- Joins the motor, gearbox and handle of an electric garden tiller.
- Datum: worm axis at the gearbox's top face; x across, y rearward, z up.
- Gearbox flange below: 80 × 108 mm, 6.6 mm holes at (±27, ±47), bolts from underneath.
- Motor face at z = 48, shaft down, M5 threads at (±9.5, ±36.5). A 16 mm coupler turns on the axis, from z = −1 to 27.
- Two 20 mm handle tubes stand at (±91, 31.5) from z = 0, each with a 5.5 mm cross hole at z = 65. A clamp pad, 14 mm across, pushes each one inward there.
- A plastic guard hangs underneath from (±92, 70) and (±74, 54). Its two posts for the cover, 16 mm across at the foot, rise beside this part at (±92, 4) to z = 50.
- Each tube brings 50 N fore and aft, applied 1,128 mm up, and 100 N along it.
- The cover leaves ±106 mm across and 81 mm to the rear.
- 50,000 a year.

Everything heavy hangs on this piece, and its shape is a plate with towers, so I die-cast it in A380 with even walls and ribs in place of lumps.

The base is 3.5 mm thick. A hollow pedestal lifts the motor face to z = 48 and leaves room for the coupler. Each tube stands in a socket 88 mm deep: 50 N at 1,128 mm is 56 Nm, which becomes a couple of about 640 N over that depth. Ribs tie the sockets to the pedestal and the base.

Above z = 56 the sockets are open outward, so the pad can reach the tube. The bore is 20.4 mm, with a relief along its inner side, 14 mm wide at the top. The pad wedges the tube against the two edges of that relief, which takes up the play. An M5 thread behind each tube receives the clamp screw. The rib around it is 8 to 10 mm thick, the one exception to the even walls, and the casting may be porous there. So the first castings are to be sawn open at this thread, and others must hold the clamp screw at twice its assembly torque. If the thread strips, the die needs a squeeze pin over the rib.

Bosses 12 mm high carry the M6 and M5 threads for gearbox and guard.

The part in CadQuery (millimetres):

```python
"""Motor frame."""

from math import cos, radians, tan
import cadquery as cq

FLANGE_BOLTS = (27, 47)  # across, along
SHIELD_SCREWS = [(92, 70), (74, 54)]
FRAME_T = 3.5
MOTOR_Z = 48
MOTOR_HOLES = (19, 73)
SOCKET_H = 88
SOCKET_RING = 56
SOCKET_D = 20.4
SIDE_SCREW_Z = 65
SOCKET_X = 0.3
SOCKET_RELIEF = 7
TUBE_D = 20
TUBE_Y = 31.5
LOWER_X = 91


def slope(angle):
    return tan(radians(angle))


def rounded(corners, inset=0, z=0):
    """A wire through anticlockwise corners (x, y, radius) at height z, drawn in by inset."""
    points, arcs = [cq.Vector(x, y, z) for x, y, _ in corners], []
    for k, (here, (_, _, r)) in enumerate(zip(points, corners)):
        come, go = (here - points[k - 1]).normalized(), (points[(k + 1) % len(points)] - here).normalized()
        half, hand = come.getAngle(go) / 2, 1 if come.cross(go).z > 0 else -1
        inward, r = (go - come).normalized(), r and max(r - hand * inset, 0.3)
        here = here + inward * (hand * inset / cos(half))
        arcs.append((here - come * (r * tan(half)), here + inward * (r * (1 / cos(half) - 1)), here + go * (r * tan(half))))
    edges = []
    for arc, following in zip(arcs, arcs[1:] + arcs[:1]):
        if arc[0] != arc[2]:
            edges.append(cq.Edge.makeThreePointArc(*arc))
        edges.append(cq.Edge.makeLine(arc[2], following[0]))
    return cq.Wire.assembleEdges(edges)


def oblong(x0, y0, x1, y1, r=0):
    return [(x0, y0, r), (x1, y0, r), (x1, y1, r), (x0, y1, r)]


def both_sides(half):
    """A whole outline from its right half."""
    return half + [(-x, y, r) for x, y, r in half[::-1] if x]


def blend(*wires):
    return cq.Workplane(obj=cq.Solid.makeLoft(list(wires), True))


def drafted(corners, z0, z1, draft=1, inset=0):
    """An extrusion from z0 that narrows toward z1."""
    return blend(rounded(corners, inset, z0), rounded(corners, inset + abs(z1 - z0) * slope(draft), z1))


def post(at, d, z0, z1, draft=1):
    """A boss or core pin, d across at z1, that widens toward z0."""
    h = abs(z1 - z0)
    return cq.Workplane(obj=cq.Solid.makeCone(d / 2, d / 2 + h * slope(draft), h, cq.Vector(*at, z1), cq.Vector(0, 0, z0 - z1)))


def rib(a, b, root, z0=0, draft=1):
    """A drafted rib that stands on z0, with its crest from a to b."""
    along = cq.Vector(b[0] - a[0], b[1] - a[1], 0).normalized()
    across, ends = cq.Vector(-along.y, along.x, 0), []
    for (x, y, z), way in ((a, 1), (b, -1)):
        lean = abs(z - z0) * slope(draft)
        foot, crest = cq.Vector(x, y, z0), cq.Vector(x, y, z) + along * (way * lean)
        ends.append(cq.Wire.makePolygon([
            foot - across * (root / 2),
            foot + across * (root / 2),
            crest + across * (root / 2 - lean),
            crest - across * (root / 2 - lean),
        ], close=True))
    return blend(*ends)


def mirrored(points):
    return [(side * x, *rest) for x, *rest in points for side in (-1, 1)]


FRAME_BOLTS = mirrored([(FLANGE_BOLTS[0], y * FLANGE_BOLTS[1]) for y in (-1, 1)])
MOTOR_SCREWS = mirrored([(MOTOR_HOLES[0] / 2, y * MOTOR_HOLES[1] / 2) for y in (-1, 1)])
FRAME_M5 = mirrored(SHIELD_SCREWS)
FRAME_BOSS_H, SOCKET_RIB_X = 12, 69


def pedestal_room(inset):
    return drafted(oblong(-21.5, -47.5, 21.5, 47.5, 8), -1 if inset else 1, MOTOR_Z - inset * 8 / 7, 1.5, inset)


# The right-hand socket and its ribs
side = (
    post((0, 0), 26.5, 0, SOCKET_H)
    .cut(drafted(oblong(6, -20, 30, 20), SOCKET_H + 1, SOCKET_RING))  # open toward the clamp pad
    .translate((LOWER_X, TUBE_Y, 0))
    .union(rib((SOCKET_RIB_X - 1, TUBE_Y, SIDE_SCREW_Z + 8), (LOWER_X - 5, TUBE_Y, SIDE_SCREW_Z + 8), 9.8, draft=0.6))  # takes the side screw
    .union(rib((19, TUBE_Y, MOTOR_Z - 6), (74, TUBE_Y, MOTOR_Z), 4))
    .union(rib((FLANGE_BOLTS[0], -FLANGE_BOLTS[1], FRAME_BOSS_H - 1), (86, TUBE_Y - 7, 40), 3.6))
    .union(rib((LOWER_X, TUBE_Y, 40), (SHIELD_SCREWS[0][0], SHIELD_SCREWS[0][1] - 2, FRAME_BOSS_H - 1), 3.6))
)

frame = (
    drafted(both_sides([(37, -59, 8), (80, 15, 6), (104, 16, 8), (101, 78, 9), (80, 78, 6), (60, 60, 10)]), 0, FRAME_T, 3)
    .union(pedestal_room(0))
    .union(side)
    .union(side.mirror("YZ"))
)
for at in FRAME_BOLTS + FRAME_M5:
    frame = frame.union(post(at, 12, 1, FRAME_BOSS_H, 2))

frame = frame.cut(pedestal_room(FRAME_T)).cut(post((0, 0), 24, MOTOR_Z + 1, MOTOR_Z - 6, 3))
for at in MOTOR_SCREWS:
    frame = frame.cut(post(at, 5.5, MOTOR_Z + 1, MOTOR_Z - 5, 2))

# A relief along the inner side of each socket
relief = (
    post((0, 0), TUBE_D + 1.4, -1, SOCKET_H, 0.8)
    .intersect(drafted(oblong(-TUBE_D, -SOCKET_RELIEF, -1, SOCKET_RELIEF), SOCKET_H, -1, -0.8))
    .translate((LOWER_X, TUBE_Y, 0))
)
frame = frame.cut(relief).cut(relief.mirror("YZ"))

for places, d in ((FRAME_BOLTS, 6), (FRAME_M5, 5), (mirrored([(LOWER_X + SOCKET_X, TUBE_Y)]), SOCKET_D)):  # M6, M5, tube sockets
    frame = frame.cut(cq.Workplane("XY").pushPoints(places).circle(d / 2).extrude(SOCKET_H))

side_screw = cq.Workplane("YZ", origin=(LOWER_X, TUBE_Y, SIDE_SCREW_Z)).circle(5 / 2).extrude(-25)  # M5
frame = frame.cut(side_screw).cut(side_screw.mirror("YZ", (0, 0, 0)))

result = frame
```
